The inner of two concentric shafts in a robot's forearm turns the tool flange. We need its front end, which carries the first mitre gear. Measure from the gear cones' apex, rearward.

The gear has a bore of 19.99 mm and a 32 mm hub, and sits at 19 to 38. Behind it come a ball bearing 20 × 37 × 9 at 40 to 49, a lip seal for a 25 mm shaft at 53 to 60, and a ball bearing 25 × 37 × 7 at 130 to 137, which must be held on the shaft both ways. The rest of the shaft is a drawn steel tube, 31.75 mm outside and 28.575 inside, that begins at 146.

Peak torque is 44 N m. The seal sits in the outer shaft, which may turn the other way, so up to 3,800 rpm pass between them. Quantity: 600 a year.

Three diameters, rising rearward, let everything go on from the front: 20 mm for gear and first bearing, 25 for seal and second bearing, 28.53 for the joint with the tube. The piece is turned from solid C45, since a bore would save little weight at this size.

The step at 49 backs the first bearing. The second sits between the step at 137 and a circlip in a groove in front of it. The last 24 mm plug into the tube and are welded; the seats are ground after that.

At 20 mm the torque gives 28 MPa in shear. The seat measures 20.01, so the gear shrinks on with 0.02 mm of interference and that grip carries the torque. A 6 × 14 mm key seat backs it up. The seal's track sees 5 m/s and is induction hardened.

CAD program (OpenSCAD, mm):

```openscad
// Shaft nose.

$fn = 96;

LEAD_IN = 0.5;  // chamfer on seats, spigots and shaft ends
CIRCLIP_GROOVE_D = 23.9;  // DIN 471, for a 25 mm shaft
CIRCLIP_GROOVE_WIDE = 1.3;

SMALL_MITRE_Z0 = 19;  // z from the cones' apex

// A parallel key to DIN 6885, with the depth of its seat in the shaft
KEY_WIDE = 6;
KEY_HIGH = 6;
KEY_LONG = 14;
KEY_IN_SHAFT = 3.5;

NOSE_FROM = 40;
TUBES_FROM = 146;
SPIGOT = 12;
SHAFT_BEARING_AT = 130;

NOSE_D = 20.01;
SEAT_D = 25.01;
SPIGOT_D = 28.53;
SEAT_FROM = NOSE_FROM + 9;
SPIGOT_FROM = SHAFT_BEARING_AT + 7;
SPIGOT_TO = TUBES_FROM + 2 * SPIGOT;
MITRE_KEY_AT = 29;

// The turned piece, with a lead-in on every outer corner.
module turned() {
    rotate_extrude()
        polygon([
            [0, SMALL_MITRE_Z0],
            [NOSE_D / 2 - LEAD_IN, SMALL_MITRE_Z0],
            [NOSE_D / 2, SMALL_MITRE_Z0 + LEAD_IN],
            [NOSE_D / 2, SEAT_FROM],
            [SEAT_D / 2 - LEAD_IN, SEAT_FROM],
            [SEAT_D / 2, SEAT_FROM + LEAD_IN],
            // The groove for a circlip that bears on the shaft bearing
            [SEAT_D / 2, SHAFT_BEARING_AT - CIRCLIP_GROOVE_WIDE],
            [CIRCLIP_GROOVE_D / 2, SHAFT_BEARING_AT - CIRCLIP_GROOVE_WIDE],
            [CIRCLIP_GROOVE_D / 2, SHAFT_BEARING_AT],
            [SEAT_D / 2, SHAFT_BEARING_AT],
            [SEAT_D / 2, SPIGOT_FROM],
            [SPIGOT_D / 2 - LEAD_IN, SPIGOT_FROM],
            [SPIGOT_D / 2, SPIGOT_FROM + LEAD_IN],
            [SPIGOT_D / 2, SPIGOT_TO - LEAD_IN],
            [SPIGOT_D / 2 - LEAD_IN, SPIGOT_TO],
            [0, SPIGOT_TO]
        ]);
}

// The key seat of a shaft, on +x.
module key_seat(d, z) {
    translate([d / 2 - KEY_IN_SHAFT, 0, z])
        rotate([90, 0, 90])
            linear_extrude(KEY_HIGH)
                hull()
                    for (side = [-1, 1])
                        translate([0, side * (KEY_LONG - KEY_WIDE) / 2])
                            circle(d = KEY_WIDE);
}

difference() {
    turned();
    key_seat(NOSE_D, MITRE_KEY_AT);
}
```
